Covers the left wheel of a floor robot and closes its arm's bearing. Datum: x rearward from the axle, y to the right, z from the floor.

- Seat on the chassis at z 32.5, x -73 to 37, y -103 to -143.5. Posts for 2.9 mm screws: (-77, -110), (-33, -99), (41, -132).
- Arm journal: axis x -55, z 32.5; 28.4 mm across at y -102.5, widening 0.6 degrees a side outward.
- Tyre: 65 mm, y -107 to -123. The arm's gear case swings outboard of y -124; ahead of x -13 it reaches above z 54.
- Stop the arm's lug at x 0, z 54, and, after a 25 degree drop, its 6.6 mm peg, which starts at x -61.1, z 59.8.
- Anchor a 12 N spring at (24, -131, 59.8).
- Carry a slotted optical switch, beam at (-43.2, -112.9, 61.7). The arm's vane, 1.8 mm thick, reaches from the peg back to x -50.9 and breaks the beam after a 15 degree drop.
- A foot presses with 300 N at (0, -139), above z 56.
- Ceiling z 71; fitted from above; 50,000 a year.

So many jobs in one place suit a single ABS moulding. It is a box with 2 mm walls and its roof at z 56. The foot's load lands on that roof at x 0, just outboard of where the arm's lug bears from below, so it goes on to the wheel and bends the box little.

Over the tyre a round hood, 1.7 mm thick, leaves 2 mm of air and ends at z 68.7. The upper half of the journal's saddle has 0.25 mm of play and follows the taper.

The outer side, and the roof beside it, are open ahead of x -13 for the gear case; the mould's two halves form this without a slide. Slots in the roof let the arm's peg pass as the housing comes down. A lug on the roof meets the peg at full drop.

The spring's screw stands in a boss that ends 1 mm below the pull, so it is hardly bent. The boss goes on under the roof, which makes room for a pilot hole 8.8 mm deep. Ribs with two pegs seat the switch, and a fork holds leads.

The model, in build123d:

```python
"""Left wheel housing."""

import math
from build123d import *

DRAFT = 0.6
WALL = 2
CORNER_R = 1
THIN_CORNER_R = 0.8
PLAY = 0.3  # between mouldings that slide or pass
BIG_BOSS, BIG_PILOT, BIG_CLEAR = 6, 2.3, 3.2  # for ST2.9 screws
HEIGHT = 76
WHEEL_D = 65
WHEEL_W = 16
TRACK = 230
AXLE_Z, ARM, ARM_DROP = WHEEL_D / 2, 55, 25
CASE_Y = TRACK / 2 + WHEEL_W / 2 + 1
SLEEVE_D = 28.4
SLEEVE_L = 21.5
ARM_PLAY = 0.25
HORN_R, HORN_LEAN, HORN_PEG_D, HORN_PEG_L = 28, 90 + ARM_DROP / 2, 6.6, 12
LIFT_VANE_R, LIFT_VANE_END, LIFT_TRIP = 31.5, 83, 15  # the lift switch trips at this drop of the arm
WELL_FRONT, WELL_REAR, WELL_IN, WELL_OUT, SADDLE_END, WELL_ROOF, HOOD_R = -73, 37, 103, 143.5, -38.4, 54, 34.5
WELL_SCREWS = [(-77, 110), (-33, 99), (41, 132)]
WELL_CHEEK = -13
LEAD_FORK = (-27, 104.5)
SPRING_ANCHOR, SPRING_Y = 24, 131
GATE_FRONT = -2
GATE_DEPTH = 6.5
GATE_BACK = 10.5
GATE_W = 13
GATE_T = 6
VANE_T = 1.8
GATE_HOLES, GATE_HOLE_D = [(8.5, -4), (8.5, 4)], 2
LID_TOP = 68.5
SIDES = (-1, 1)
SLOPE = math.tan(math.radians(DRAFT))
ALONG_Y = Plane.XZ  # sketched in x and z; its normal is -y


def polar(r, angle, centre=(0, 0)):
    return centre[0] + r * math.cos(math.radians(angle)), centre[1] + r * math.sin(math.radians(angle))


HORN = polar(HORN_R, HORN_LEAN)
SPRING_Z = AXLE_Z + HORN[1]
DROP_STOP = -ARM - HORN[0] + HORN_PEG_D / 2
LIFT_BEAM, LIFT_SWITCH_Y = polar(LIFT_VANE_R, LIFT_VANE_END - LIFT_TRIP, (-ARM, AXLE_Z)), CASE_Y - HORN_PEG_L + VANE_T / 2


def rect(x0, x1, y0, y1, r=0):
    with BuildSketch() as sketch:
        with Locations(((x0 + x1) / 2, (y0 + y1) / 2)):
            Rectangle(abs(x1 - x0), abs(y1 - y0))
        if r:
            fillet(sketch.vertices(), r)
    return sketch.sketch


def patch(centre, length, width, r=0):
    return rect(centre[0] - length / 2, centre[0] + length / 2, centre[1] - width / 2, centre[1] + width / 2, r)


def disc(d, centre=(0, 0)):
    with BuildSketch() as sketch:
        with Locations(centre):
            Circle(d / 2)
    return sketch.sketch


def outline(*corners):
    """A polygon; a third number rounds that corner."""
    with BuildSketch() as sketch:
        Polygon(*[corner[:2] for corner in corners], align=None)
        for x, y, r in (corner for corner in corners if len(corner) > 2):
            fillet(sketch.vertices().sort_by_distance((x, y, 0))[0], r)
    return sketch.sketch


def hull(*circles):
    """A band stretched round circles (x, y, r) that are listed anticlockwise."""
    ways = [math.degrees(math.atan2(b[1] - a[1], b[0] - a[0]) - math.acos((a[2] - b[2]) / math.dist(a[:2], b[:2]))) for a, b in zip(circles, circles[1:] + circles[:1])]
    with BuildSketch() as sketch:
        with BuildLine():
            for k, (x, y, r) in enumerate(circles):
                *after, reach = circles[(k + 1) % len(circles)]
                CenterArc((x, y), r, ways[k - 1], (ways[k] - ways[k - 1]) % 360)
                Line(polar(r, ways[k], (x, y)), polar(reach, ways[k], after))
        make_face()
    return sketch.sketch


def prism(sketch, start, end, draft=DRAFT, plane=Plane.XY):
    """The sketch extruded from start to end, narrowing by the draft on its way."""
    solids = []
    for face in sketch.faces():
        face, way = face if face.normal_at().Z > 0 else -face, Vector(0, 0, abs(end - start))
        solid = Solid.extrude_taper(face, way, draft) if draft else Solid.extrude(face, way)
        solids.append(plane.location * Pos(0, 0, start) * (solid if end > start else solid.mirror(Plane.XY)))
    return solids[0] if len(solids) == 1 else Compound(solids)


def rounded(solid, r, level):
    """The solid with its edges at one height rounded."""
    return solid.fillet(r, solid.edges().filter_by(lambda edge: all(abs((edge @ t).Z - level) < 1e-3 for t in (0, 0.4, 1))))


def cones(points, d, start, end, draft=DRAFT, plane=Plane.XY):
    """Round posts from start to end, d across at the end."""
    way, length = plane.z_dir * math.copysign(1, end - start), abs(end - start)
    feet = [Plane(plane.from_local_coords((x, y, start)), z_dir=way) for x, y in points]
    wider = length * math.tan(math.radians(draft))
    return [Solid.make_cone(d / 2 + wider, d / 2, length, foot) if draft else Solid.make_cylinder(d / 2, length, foot) for foot in feet]


def bar(profile, y0, y1):
    """A profile in x and z, extruded along y."""
    return prism(profile, -y1, -y0, 0, ALONG_Y)


def pad(sketch, start, end, draft=DRAFT, plane=Plane.XY):
    add(prism(sketch, start, end, draft, plane))


def pocket(sketch, start, end, draft=DRAFT, plane=Plane.XY):
    add(prism(sketch, start, end, draft, plane), mode=Mode.SUBTRACT)


def basin(sketch, start, end, r=CORNER_R):
    """A pocket whose walls run into its floor with a radius."""
    add(rounded(prism(sketch, start, end), r, end), mode=Mode.SUBTRACT)


def bosses(points, d, start, end, draft=DRAFT, plane=Plane.XY):
    add(cones(points, d, start, end, draft, plane))


def holes(points, d, start, end, draft=0, plane=Plane.XY):
    add(cones(points, d, start, end, draft, plane), mode=Mode.SUBTRACT)


def bores(points, d, mouth, end, draft=DRAFT, plane=Plane.XY, lead=0.3):
    """Blind holes, d across at half their depth, and their lead-ins."""
    return (cones(points, d - abs(end - mouth) * math.tan(math.radians(draft)), mouth, end, draft, plane),
            cones(points, d - 0.4, mouth, mouth + math.copysign(lead + 0.2, end - mouth), 45, plane))


def sockets(points, d, mouth, end, draft=DRAFT, plane=Plane.XY, lead=0.3):
    for rooms in bores(points, d, mouth, end, draft, plane, lead):
        cut(*rooms)


def cut(*solids):
    add(list(solids), mode=Mode.SUBTRACT)


def lead_fork(centre, gap, start, end):
    """Two prongs that hold a flat row of wires, which runs along y."""
    for side in SIDES:
        pad(patch((centre[0] + side * (gap / 2 + 0.8), centre[1]), 1.8, 2.2), start, end)


def gate_seat(place, foot):
    """Ribs and pegs under an optical switch, which lies at a place."""
    top, level = place.position.Z, Pos(0, 0, -place.position.Z) * place
    ribs = rect(GATE_DEPTH + 0.7, GATE_BACK - 0.7, -GATE_W / 2 + 1, GATE_W / 2 - 1) + [rect(GATE_FRONT + 1, GATE_DEPTH + 1, y - 0.9, y + 0.9) for _, y in GATE_HOLES]
    add(level * prism(ribs, foot, top))
    add([level * peg for peg in cones(GATE_HOLES, GATE_HOLE_D - 0.1, top, top + GATE_T / 2, 0)])


def saddle(beyond=0):
    """It follows the taper of the arm's journal."""
    return cones([(-ARM, AXLE_Z)], SLEEVE_D + ARM_PLAY - 2 * beyond * SLOPE, -CASE_Y - 1, SLEEVE_L - CASE_Y + beyond, DRAFT, ALONG_Y)[0]


def lift_switch_place(side):
    return Pos(LIFT_BEAM[0], side * LIFT_SWITCH_Y, LIFT_BEAM[1] - GATE_T / 2)


def hood(grow):
    """The room over the tyre."""
    room = (bar(disc(2 * (HOOD_R + grow), (0, AXLE_Z)), WELL_IN - 2, CASE_Y + 4) & prism(rect(-50, 50, WELL_IN + WALL + 0.2 - grow, CASE_Y + 0.3 + grow), AXLE_Z + 6, HEIGHT)).solid()
    return room.fillet(THIN_CORNER_R + grow, room.edges().filter_by(GeomType.ELLIPSE))


def arm_room():
    """The housing is open where the gear case swings."""
    edge = CASE_Y - PLAY - 0.25
    return prism(outline((-90, edge), (WELL_CHEEK, edge), (WELL_CHEEK + 50 * SLOPE, edge + 50), (-90, edge + 50)), AXLE_Z, WELL_ROOF + WALL + 0.5)


def make_right_wheel_housing():
    """It closes the saddles over the arm's journal, covers the tyre and anchors the spring."""
    top = WELL_ROOF + WALL
    with BuildPart() as housing:
        pad(rect(WELL_FRONT, WELL_REAR, WELL_IN, WELL_OUT, 1), AXLE_Z, top)
        add(hood(WALL - 0.3))
        for x, y in WELL_SCREWS:
            pad(hull((x, y, 3.8), (min(max(x, WELL_FRONT + 2), WELL_REAR - 2), max(y, WELL_IN + 2), 3.8)), AXLE_Z, AXLE_Z + WALL)
        front, rear, inner, outer, r = WELL_FRONT + WALL, WELL_REAR - WALL, WELL_IN + WALL, WELL_OUT - WALL, 1.5 * CORNER_R
        basin(outline((front, inner, r), (rear, inner, r), (rear, outer, r), (SADDLE_END, outer), (SADDLE_END, CASE_Y - 2.6), (front, CASE_Y - 2.6, r)), AXLE_Z, WELL_ROOF)
        cut(arm_room())
        cut(hood(0), saddle())
        pocket(patch((HORN[0] - ARM, CASE_Y), HORN_PEG_D + 1, 2 * HORN_PEG_L + 1), AXLE_Z, top + 0.5)  # the arm's peg and vane pass here when the housing goes on
        pocket(rect(HORN[0] - ARM, 5 - ARM, LIFT_SWITCH_Y - VANE_T, LIFT_SWITCH_Y + VANE_T), WELL_ROOF - 1, top + 0.5)
        pad(rect(DROP_STOP - 0.06, DROP_STOP + 7, CASE_Y - 3.8, CASE_Y - 1.4), top, SPRING_Z + 2)
        gate_seat(lift_switch_place(1), top)
        lead_fork(LEAD_FORK, 3.2, top, LID_TOP - 1)
        anchor = [(SPRING_ANCHOR, SPRING_Y)]
        bosses(anchor, 5.8, top, SPRING_Z - 1)
        pad(rect(SPRING_ANCHOR, WELL_REAR - 0.5, SPRING_Y - 0.7, SPRING_Y + 0.7) + rect(SPRING_ANCHOR - 0.7, SPRING_ANCHOR + 0.7, CASE_Y + 2, WELL_OUT - 0.5), top, SPRING_Z - 1.3)
        bosses(anchor, BIG_BOSS, WELL_ROOF, WELL_ROOF - 5)
        sockets(anchor, BIG_PILOT, SPRING_Z - 1, WELL_ROOF - 4)
        holes(WELL_SCREWS, BIG_CLEAR, AXLE_Z, AXLE_Z + WALL)
    return housing.part


piece = make_right_wheel_housing()

with BuildPart() as mirrored:
    add(piece)
    mirror(about=Plane.XZ, mode=Mode.REPLACE)

result = mirrored.part
```
